We need 1,000 a year of the left side wall of a camera guard on a racing quadcopter. Measure x forward and y up from the midpoint between its two feet, at sole level. The feet stand at x = ±24.5 in sockets 4.2 mm square and 0.8 mm deep, and M3 screws rise 10.1 mm into them from below. On the inner face, two spacers with M3 threaded ends 5.5 mm across butt at (-24.5, 27.1) and (8.5, 32.9), and a 19 mm wide camera pivots on an M2 screw at (26.7, 25.4). Circuit boards pass through the wall from x = -18 to 18, up to y = 23. A 127 mm propeller turns about an upright axis at x = 70.7, 61.2 mm outboard of the inner face, and must not touch. Crashes bring 50 N rearward on the front end, or 100 N sideways at the front spacer, shared with the opposite wall.

The sockets allow a foot only about 4 mm square, and an M3 thread leaves 0.5 mm of metal beside it. So I mill the wall from 7075-T6, 4 mm thick, and anodise it.

The threads are 11 mm long in holes drilled 12.5 mm deep, so the screws clamp before they bottom.

Between the posts is a 45 mm opening for the boards. Over their rear edge the bar's underside is at y = 26.8. The bar rises 10 degrees to the front, where the wall must surround the camera's pivot.

The nose is rounded to 12 mm and ends at x = 39.9, which leaves the propeller 1.5 mm. Its inner face is recessed 2 mm inside a 1.5 mm rim, and windows between spokes take out more mass. The boss round the pivot stays at full thickness to bear on the camera. A short slot in the bar takes a cable tie.

The part in CadQuery (millimetres):

```python
"""Left rail."""

from math import acos, cos, degrees, radians, sin, sqrt, tan
import cadquery as cq

M3, M3_PITCH, M3_CORE, M3_CLEAR = 3, 0.5, 2.5, 3.2
M2_CLEAR = 2.2
LEAD_IN = 0.3  # where an M3 screw enters its clearance hole
THREAD_MOUTH_D = 3.3  # the chamfer round the tap drill's hole in each foot
DRILL_POINT = 140
RAIL_T, RAIL_EDGE = 4, 0.2
FOOT_PITCH, POST_W = 49, 4
FOOT_THREAD = 11
FOOT_DRILL = FOOT_THREAD + 3 * M3_PITCH
EYE_HEIGHT, EYE_R = 27.1, 2.6  # round the rear cross screw
BAR_RISE, BAR_DEPTH = 10, 4
CROSS_PITCH = 33.5  # this and each _AT run along the bar from the rear cross screw
TIE_SLOT_AT, TIE_SLOT_L, TIE_SLOT_W = 10.5, 5, 2  # fits a cable tie
ARCH_AT, ARCH_FALL, ARCH_R = 35, 19, 44  # the bar's underside curves down into the front post
CORNER_R = 1.6
NOSE_AT, NOSE_R = 51.5, 12  # the front 127 mm propellers pass 1.5 from the noses
CHIN_ANGLE, CHIN_R = 45, 10
CAMERA_HOLE, HUB_R = (26.7, 25.4), 2.8  # micro camera: it tilts on one M2 screw a side
RECESS_DEPTH, RECESS_RIM, RECESS_R = 2, 1.5, 1.6  # in the inner face of the nose
RECESS_REAR, RECESS_BOTTOM, RECESS_BOTTOM_R = 13, 13.3, 2.5
WINDOW_RIM, WINDOW_R, WINDOW_BLUNT_R = 3.2, 1.5, 2.4
SPOKE_ANGLE, SPOKE_W = 45, 2.8
DROP_XS, DROP_Y, DROP_RADII = (15.2, 18), 33.4, (1.2, 1.6)  # tail and head of the small window behind the nose
FOOT_X = FOOT_PITCH / 2
THREAD_MOUTH = (THREAD_MOUTH_D - M3) / 2


def heading(angle):
    return cq.Vector(cos(radians(angle)), sin(radians(angle)))


def meet(a, a_angle, b, b_angle):
    """Where the line through a meets the line through b."""
    u, v = heading(a_angle), heading(b_angle)
    return cq.Vector(a) + u * ((cq.Vector(b) - cq.Vector(a)).cross(v).z / u.cross(v).z)


def on_bar(along, above=0):
    return cq.Vector(-FOOT_X, EYE_HEIGHT) + heading(BAR_RISE) * along + heading(BAR_RISE + 90) * above


CROSS_HOLES = [on_bar(0), on_bar(CROSS_PITCH)]
NOSE_CENTRE = on_bar(NOSE_AT, EYE_R - NOSE_R)
TIE_SLOT_CENTRE = on_bar(TIE_SLOT_AT, EYE_R - BAR_DEPTH / 2)


def round_corner(body, corner, radius):
    """Fillet the upright edge at that corner."""
    nearest = cq.selectors.NearestToPointSelector((corner.x, corner.y, RAIL_T / 2))
    return body.edges("|Z").edges(nearest).fillet(radius)


def rounded(corners):
    """A plate from (corner, radius) pairs that run anticlockwise."""
    body = cq.Workplane("XY").polyline([corner for corner, _ in corners]).close().extrude(RAIL_T)
    for corner, radius in corners:
        if radius:
            body = round_corner(body, corner, radius)
    return body


def blunted(body, radius):
    """In and out again rounds the outward corners."""
    return (
        body.faces("<Z").wires().toPending()
        .offset2D(-radius)
        .offset2D(radius)
        .extrude(RAIL_T, combine=False)
    )


def rail_envelope():
    """Rear post, eye, bar, nose and chin, seen from the side."""
    rear, front = -FOOT_X - POST_W / 2, FOOT_X + POST_W / 2
    top, chin = on_bar(0, EYE_R), NOSE_CENTRE + heading(CHIN_ANGLE - 90) * NOSE_R
    chin_corner = meet((front, 0), 90, chin, CHIN_ANGLE)
    nose_corner = meet(top, BAR_RISE, chin, CHIN_ANGLE)
    neck = cq.Vector(rear, EYE_HEIGHT - sqrt(EYE_R**2 - (POST_W / 2) ** 2))  # the eye meets the post
    envelope = (
        cq.Workplane("XY")
        .moveTo(rear, 0)
        .lineTo(front, 0)
        .lineTo(chin_corner.x, chin_corner.y)
        .lineTo(nose_corner.x, nose_corner.y)
        .lineTo(top.x, top.y)
        .threePointArc((-FOOT_X - EYE_R, EYE_HEIGHT), (neck.x, neck.y))
        .close()
        .extrude(RAIL_T)
    )
    for corner, radius in [(chin_corner, CHIN_R), (nose_corner, NOSE_R), (neck, CORNER_R)]:
        envelope = round_corner(envelope, corner, radius)
    return envelope


def rail_opening():
    """The room for the stack, between the posts."""
    inside, arch = FOOT_X - POST_W / 2, on_bar(ARCH_AT, EYE_R - BAR_DEPTH)
    return rounded([
        (cq.Vector(-inside, -POST_W), 0),
        (cq.Vector(inside, -POST_W), 0),
        (meet((inside, 0), 90, arch, -ARCH_FALL), CORNER_R),
        (arch, ARCH_R),
        (meet((-inside, 0), 90, arch, BAR_RISE), CORNER_R),
    ])


def rail_outline():
    return rail_envelope().cut(rail_opening())


def cheek(rim, bottom):
    """The side of the nose, inside a rim of that width and above bottom."""
    top, chin = on_bar(0, EYE_R - rim), NOSE_CENTRE + heading(CHIN_ANGLE - 90) * (NOSE_R - rim)
    return rounded([
        (cq.Vector(RECESS_REAR, bottom), 0),
        (meet((0, bottom), 0, chin, CHIN_ANGLE), 0),
        (meet(top, BAR_RISE, chin, CHIN_ANGLE), NOSE_R - rim),
        (meet((RECESS_REAR, 0), 90, top, BAR_RISE), 0),
    ])


def rail_recess():
    """It leaves the rim, and the hub that bears on the camera, at full thickness."""
    x, y = CAMERA_HOLE
    rim = (
        rail_opening().faces("<Z").wires().toPending()
        .offset2D(RECESS_RIM)
        .extrude(RAIL_T, combine=False)
    )
    hub = (
        cq.Workplane("XY")
        .moveTo(x - POST_W, y - HUB_R)
        .lineTo(x, y - HUB_R)
        .threePointArc((x + HUB_R, y), (x, y + HUB_R))
        .lineTo(x - POST_W, y + HUB_R)
        .close()
        .extrude(RAIL_T)
    )
    recess = cheek(RECESS_RIM, RECESS_BOTTOM).cut(rim).cut(hub)
    recess = recess.edges("|Z").edges("<Y").fillet(RECESS_BOTTOM_R)
    return blunted(recess, RECESS_R)


def rail_windows():
    """Three windows between the spokes of the nose."""
    post = FOOT_X - POST_W / 2 + WINDOW_RIM
    crotch = meet((post, 0), 90, CAMERA_HOLE, -SPOKE_ANGLE)
    behind = (
        cq.Workplane("XY")
        .polyline([(0, 0), (post, 0), crotch, meet((0, 0), 90, crotch, -SPOKE_ANGLE)])
        .close()
        .extrude(RAIL_T)
    )
    front_spoke = (
        cq.Workplane("XY")
        .box(2 * NOSE_R, SPOKE_W, RAIL_T, centered=(False, True, False))
        .rotate((0, 0, 0), (0, 0, 1), SPOKE_ANGLE)
        .translate((*CAMERA_HOLE, 0))
    )
    cross_spoke = (
        cq.Workplane("XY")
        .box(4 * NOSE_R, SPOKE_W, RAIL_T, centered=(True, True, False))
        .rotate((0, 0, 0), (0, 0, 1), -SPOKE_ANGLE)
        .translate((*CAMERA_HOLE, 0))
    )
    windows = cheek(WINDOW_RIM, 0).cut(behind).cut(front_spoke).cut(cross_spoke)
    uprights = windows.edges("|Z")
    hub = heading(SPOKE_ANGLE) * SPOKE_W + cq.Vector(*CAMERA_HOLE, RAIL_T / 2)
    at_hub = sorted(uprights.vals(), key=lambda edge: (edge.Center() - hub).Length)[:2]
    windows = windows.newObject([*at_hub, uprights.edges("<Y").val()]).fillet(WINDOW_BLUNT_R)
    return blunted(windows, WINDOW_R)


def rail_drop():
    flank = degrees(acos((DROP_RADII[0] - DROP_RADII[1]) / (DROP_XS[1] - DROP_XS[0])))
    upper = [heading(flank) * r + cq.Vector(x, DROP_Y) for x, r in zip(DROP_XS, DROP_RADII)]
    lower = [heading(-flank) * r + cq.Vector(x, DROP_Y) for x, r in zip(DROP_XS, DROP_RADII)]
    return (
        cq.Workplane("XY")
        .moveTo(upper[0].x, upper[0].y)
        .lineTo(upper[1].x, upper[1].y)
        .threePointArc((DROP_XS[1] + DROP_RADII[1], DROP_Y), (lower[1].x, lower[1].y))
        .lineTo(lower[0].x, lower[0].y)
        .threePointArc((DROP_XS[0] - DROP_RADII[0], DROP_Y), (upper[0].x, upper[0].y))
        .close()
        .extrude(RAIL_T)
    )


rail = rail_outline()
rail = rail.faces("|Z").edges().filter(lambda edge: edge.Center().y > RAIL_EDGE).chamfer(RAIL_EDGE)
rail = rail.cut(rail_recess().translate((0, 0, RAIL_T - RECESS_DEPTH)))

tie_slot = (
    cq.Workplane("XY")
    .pushPoints([(TIE_SLOT_CENTRE.x, TIE_SLOT_CENTRE.y)])
    .slot2D(TIE_SLOT_L, TIE_SLOT_W, BAR_RISE)
    .extrude(RAIL_T)
)
camera_hole = cq.Workplane("XY").pushPoints([CAMERA_HOLE]).circle(M2_CLEAR / 2).extrude(RAIL_T)
rail = rail.cut(rail_windows()).cut(rail_drop()).cut(tie_slot).cut(camera_hole)

rail = (
    rail.copyWorkplane(cq.Workplane("YX"))  # faces down, with x and y swapped
    .pushPoints([(hole.y, hole.x) for hole in CROSS_HOLES])
    .cskHole(M3_CLEAR, M3_CLEAR + 2 * LEAD_IN, 90)
)

point = M3_CORE / 2 / tan(radians(DRILL_POINT / 2))
for x in (-FOOT_X, FOOT_X):  # M3 in each foot
    thread = (
        cq.Workplane("XY", origin=(x, 0, RAIL_T / 2))
        .polyline([(0, 0), (THREAD_MOUTH_D / 2, 0), (M3 / 2, THREAD_MOUTH), (M3 / 2, FOOT_THREAD),
                   (M3_CORE / 2, FOOT_THREAD), (M3_CORE / 2, FOOT_DRILL), (0, FOOT_DRILL + point)])
        .close()
        .revolve(360, (0, 0), (0, 1))
    )
    rail = rail.cut(thread)

result = rail
```
